- A dark grey ring on each side of a toy robot's helmet, which frames a soft blue disc.
- Datum: the ring's axis and its flat seat on the helmet.
- Helmet: 1.8 mm wall with a 9.6 mm hole on the axis. The helmet's two halves part through the middle of the hole and close round whatever stands in it.
- Disc: 13.3 mm across, 3.1 high, with a 0.1 mm bead near its base. It is pushed in from outside and should stand slightly proud.
- Load: a child's pull of 67 N straight outward.
- No screw may show.
- Two per robot, 120,000 a year.

Since the helmet closes round the ear, the ring needs neither screw nor snap. A 9.4 mm spigot stands in the hole, and two rigid hooks lie behind the wall. Each is 4 mm wide and 1.5 mm thick, and reaches 1.4 mm past the hole's edge. Half of 67 N, 1.3 mm from the root, gives 33.5 × 1.3 / 1.5 mm³, or about 29 MPa. ABS bears around 40. Hooks 1.2 mm thick would see 33.5 × 1.3 / 0.96 mm³, or about 45 MPa, which is about 13% too much; the added thickness lies inside the helmet. The pull still has to be tested.

The hooks would normally need slides in the mould. Windows above them, under the disc, let the mould reach through instead, and the disc hides them.

The disc's seat is 13 mm at its mouth and 13.2 at its floor. It squeezes the soft disc and holds its bead. The floor lies so that the disc stands 0.7 mm proud.

The ring is 29 mm wide and 5.2 high. It is hollow behind, with a skirt about 1.5 mm thick, to avoid sink marks.

CAD program (CadQuery, mm):

```python
"""Ear ring."""

import cadquery as cq

WALL = 1.8  # helmet and torso
GAP = 0.1  # between pieces that lie still
EAR_D, EAR_TOP_D, EAR_H, EAR_HOLE_D = 29, 19, 5.2, 9.6
DISC_D, DISC_H = 13, 3.1  # mouth of the soft disc's seat, and the disc's height
DISC_BEAD = 0.1


EAR_HOOK_W, EAR_FLOOR = 4, EAR_H - DISC_H + 0.7


def blocks(near, far, bottom, height):
    """A block on each side of the axis, from near to far along x."""
    middle = (near + far) / 2
    return (
        cq.Workplane("XY", origin=(0, 0, bottom))
        .pushPoints([(middle, 0), (-middle, 0)])
        .rect(far - near, EAR_HOOK_W)
        .extrude(height)
    )


def ear_windows():
    """Openings under the disc, through which the mould forms the hooks."""
    return blocks(EAR_HOLE_D / 2 - 0.6, DISC_D / 2 - 0.3, -WALL - GAP, EAR_FLOOR + 0.1 + WALL + GAP)


base, top, neck, low = EAR_D / 2, EAR_TOP_D / 2, EAR_HOLE_D / 2 - GAP, -WALL - GAP - 1.5  # hooks 1.5 thick, for a child's pull
ear = (
    cq.Workplane("XZ")
    .polyline([
        (base, 0), (base - 0.3, 1.9), (top, EAR_H), (DISC_D / 2 + 0.3, EAR_H), (DISC_D / 2, EAR_H - 0.3), (DISC_D / 2 + DISC_BEAD, EAR_FLOOR),
        (neck - 1.8, EAR_FLOOR), (neck - 1.65, low), (neck - 0.1, low), (neck, EAR_FLOOR - 1.4), (DISC_D / 2 + 1.4, EAR_FLOOR - 1.4),
        (DISC_D / 2 + 1.5, EAR_H - 1.5), (top - 0.4, EAR_H - 1.5), (base - 1.6, 1), (base - 1.5, 0),
    ])
    .close()
    .revolve(360, (0, 0, 0), (0, 1, 0))
    .edges("%CIRCLE")
    .filter(lambda e: min(abs(e.radius() - r) for r in (base - 0.3, top)) < 0.01)
    .fillet(0.8)
)
# hooks behind the helmet's wall
ear = ear.union(blocks(neck - 1, DISC_D / 2 - 0.3, low, -WALL - GAP - low))
ear = ear.cut(ear_windows())

result = ear
```
